Drive one rear wheel of a 160 kg street robot from its differential, and carry that wheel.

Distances run outward from the middle of the axle:
- 10 to 43 mm: differential gear, 20 mm bore with a 6 mm keyway;
- up to 50 mm the gearbox leaves a 27 mm hole, and beyond it the axle a 30 mm one;
- 260 to 274 mm: ball bearing, 20 mm bore, inner ring 28.6 mm outside;
- 274 to 329 mm: wheel hub, 20.03 mm bore with a 6 mm keyway;
- then a 5 mm collar and an M16 lock nut, 19.6 mm high, which clamps hub and bearing.

Keys are 6 × 6 × 28 mm. Allow for 120 N m of torque, half of what the brake can hold. The wheel's load acts at 305 mm: 392 N, three times that on bumps. 40 a year.

At the bearing the bump load gives 1,180 N × 38 mm = 45 N m of bending, or 57 MPa on 20 mm, and 120 N m of torque adds 76 MPa of shear. Together that is about 143 MPa. The keyways are worse: counting only the 16.5 mm left under them, the shear is 136 MPa, which weighs as much as 236 MPa of tension. Quenched and tempered 42CrMo4 leaves a good margin for shock.

The shaft is 344 mm long. A 27 mm collar ends at 260 mm, and the nut pulls bearing and hub against it. The outer seat is 20.01 mm for a firm bearing fit and stops 1 mm short of the hub's face, so the nut clamps the hub and not the shaft. The inner end is 19.98 mm and slides into the gear. Between them the shaft is 22 mm, clear of the axle's 30 mm hole.

It is turned between collet and centre, and then the two keyways are milled 3.5 mm deep.

The part in build123d (millimetres):

```python
"""Half shaft, along z from its inner end, which lies 10 mm out from the middle of the axle."""

import math
from build123d import *

REAR_TRACK = 610
RIM_FACE = 24
REAR_BEARING_X, REAR_FACE, SHAFT_X = 260, REAR_TRACK / 2 + RIM_FACE, 10
KEY = 6
KEY_L = 28
KEY_DEEP = 3.5
KEYS_X = (28, 306)
HALF_SHAFT = [(19.98, 40), (22, REAR_BEARING_X - SHAFT_X - 48), (27, 8), (20.01, REAR_FACE - REAR_BEARING_X - 1), (13, 4, "groove"), (16, 22, 2)], []


def rounded_outline(corners):
    """A sketch from (x, y, radius) corners."""
    with BuildSketch() as outline:
        Polygon(*[c[:2] for c in corners], align=None)
        for x, y, r in corners:
            if r:
                fillet(outline.vertices().sort_by_distance((x, y, 0))[0], r)
    face = outline.sketch.face()
    return face if face.normal_at().Z > 0 else -face


def turned(profile):
    """A solid of revolution about z, from (radius, z) or (radius, z, corner radius) points."""
    with BuildPart() as solid:
        revolve(Plane.XZ * rounded_outline([(*p, 0)[:3] for p in profile]), Axis.Z)
    return solid.part


def contour(segments, bore=False, grooves=True):
    """The (radius, z) points of a turned outside or bore, with a lead-in chamfer on every free edge."""
    if not grooves:
        plain = lambda k: (max if bore else min)(segments[k - 1][0], segments[k + 1][0])
        segments = [(plain(k), s[1], "filled") if s[2:] == ("groove",) else s for k, s in enumerate(segments)]
    points, z, way = [], 0, -1 if bore else 1
    for k, (d, long, *word) in enumerate(segments):
        for end, step in ((z, -1), (z + long, 1)):
            other = segments[k + step] if 0 <= k + step < len(segments) else None
            if other and other[2:] == ("groove",):
                other = segments[k + 2 * step]
            rise = way * (d - other[0]) / 2 if other else 9
            lead = 0.7 * word[0] if word and not other else 0.5
            corner = [(d / 2 - way * lead, end), (d / 2, end - step * lead)] if rise > 0.9 and word != ["groove"] else [(d / 2, end)]
            points += corner[::-step]
        z += long
    return [p for k, p in enumerate(points) if k == 0 or math.dist(p, points[k - 1]) > 1e-6]


def lathed(outside, bore):
    points = contour(outside)
    return turned([*points, *(contour(bore, True)[::-1] if bore else [(0, points[-1][1]), (0, 0)])])


with BuildPart() as shaft:
    add(lathed(*HALF_SHAFT))
    with BuildSketch(Plane.YZ.offset(10 - KEY_DEEP)):
        with Locations(*[(0, x - SHAFT_X) for x in KEYS_X]):
            SlotOverall(KEY_L, KEY, rotation=90)
    extrude(amount=KEY, mode=Mode.SUBTRACT)

result = shaft.part
```
